This is the rotating body of a ball head; heights are from its foot. A 23 mm ball centred at 30.5 mm has a 12.5 mm neck that must lean at least 80 degrees both ways in one plane. A 23.8 mm cup pushes the ball up with 1,300 N. Below the cup, a 21 mm wedge slides 1.5 mm each way, driven by an M6 screw from the side at 12 mm. The screw's knob has its inner face 19 mm from the axis and needs 1.5 mm more travel inward.

An M30 × 1 ring, 6.5 mm tall, closes the foot against a step at 7 mm. A 33.6 mm glide washer reaches up to 0.1 mm; when slackened, the housing should sink 0.2 mm onto it. The ball must never escape. A heading scale on the fixed base is read against the housing. Outdoor use, 1,500 a year.

The ball goes in from below and is trapped by two cheeks. Between them runs a 14.5 mm slot, ending in a notch on each side; the neck comes to rest there at 93 degrees. The seat starts 30 degrees above the ball's equator, because a lower one would grip like a taper.

The 24 mm bore guides the cup and gives the wedge its 1.5 mm each way. With a 34 mm waist the wall is 5 mm, enough for five turns of M6, and the knob keeps 1.6 mm of forward travel. In the foot, a 34 mm recess 0.3 mm deep sets the 0.2 mm sink onto the washer. A 1.6 mm relief lets the foot thread finish before the step.

The housing is turned from 6061-T6. Bore, seat, step and foot thread come from one chucking, so the ball sits on the pan axis. Slot and side hole follow, then black anodising. A drilled dot marks the heading.

CAD program (CadQuery, mm):

```python
"""Housing. The slot runs along X, and the lock screw comes from -Y."""

from math import cos, radians, sin
import cadquery as cq

EDGE = 0.3
BASE_D = 36
PAN_GAP = 0.4
WASHER_T = 0.5
WASHER_SEAT_D = 34
END_FLOAT = 0.2  # the freed housing sinks so far onto the washer; the hard coats on the ring and on the fixed cone that it clamps against take 0.05 of it
RING_D = 30
STEP_Z = 7
RING_RELIEF_D = 30.4
HOUSING_H, WAIST_D, CROWN_D, TOP_D = 41.5, 34, 35.6, 31
WAIST_Z, FLARE_Z, CROWN_Z = 18.5, 32, 38.5
BALL_Z, KNOB_Z, SLOT_W, NOTCH_CHAMFER = 30.5, 12, 14.5, 0.8
BORE_D = 24
SOCKET_PLAY, BAND_ANGLE = 0.04, 30  # the seat begins so many degrees above the ball's equator, where it can't wedge
INDEX_D, INDEX_Z, INDEX_DEPTH = 1.2, 1.8, 0.6  # the dot that the scale is read against
LOCK_D = 6
RELIEF_W = 1.6
BALL_D = 23
WASHER_SEAT_Z = WASHER_T - PAN_GAP + END_FLOAT
SOCKET_D = BALL_D + SOCKET_PLAY
BAND_D, BAND_Z = SOCKET_D * cos(radians(BAND_ANGLE)), BALL_Z + SOCKET_D / 2 * sin(radians(BAND_ANGLE))
BORE_Z = BAND_Z - (BORE_D - BAND_D) / 2


def turned(corners):
    """A solid of revolution about Z from corners (radius, z)."""
    return cq.Workplane("XZ").polyline(corners).close().revolve(360, (0, 0, 0), (0, 1, 0))


r, bore, waist, ring, relief = BASE_D / 2, BORE_D / 2, WAIST_D / 2, RING_D / 2, RING_RELIEF_D / 2
housing = (
    cq.Workplane("XZ")
    .moveTo(0, HOUSING_H)
    .lineTo(TOP_D / 2, HOUSING_H)
    .lineTo(CROWN_D / 2, CROWN_Z)
    .lineTo(waist, FLARE_Z)
    .lineTo(waist, WAIST_Z)
    .tangentArcPoint((r, EDGE), relative=False)
    .lineTo(r - EDGE, 0)
    .lineTo(0, 0)
    .close()
    .revolve(360, (0, 0, 0), (0, 1, 0))
)
housing = housing.cut(
    turned([(0, 0), (WASHER_SEAT_D / 2, 0), (WASHER_SEAT_D / 2, WASHER_SEAT_Z), (ring, WASHER_SEAT_Z), (ring, STEP_Z - RELIEF_W),
            (relief, STEP_Z - RELIEF_W), (relief, STEP_Z), (bore + EDGE, STEP_Z), (bore, STEP_Z + EDGE),
            (bore, BORE_Z), (BAND_D / 2, BAND_Z), (0, BAND_Z)])
)
housing = housing.cut(cq.Workplane("XY", origin=(0, 0, BALL_Z)).sphere(SOCKET_D / 2))
housing = housing.cut(
    cq.Workplane("YZ", origin=(0, 0, (BALL_Z + HOUSING_H) / 2))
    .slot2D(HOUSING_H - BALL_Z + SLOT_W, SLOT_W, 90)
    .extrude(BASE_D, both=True)
)
for side in (-1, 1):
    housing = housing.cut(
        cq.Workplane(obj=cq.Solid.makeCone(
            SLOT_W / 2, SLOT_W, SLOT_W / 2,
            pnt=cq.Vector(side * (waist - NOTCH_CHAMFER), 0, BALL_Z), dir=cq.Vector(side, 0, 0),
        ))
    )
housing = housing.cut(cq.Workplane("XZ", origin=(0, 0, KNOB_Z)).circle(LOCK_D / 2).extrude(r))
housing = housing.cut(cq.Workplane("YZ", origin=(-r, 0, INDEX_Z)).circle(INDEX_D / 2).extrude(INDEX_DEPTH))

result = housing
```
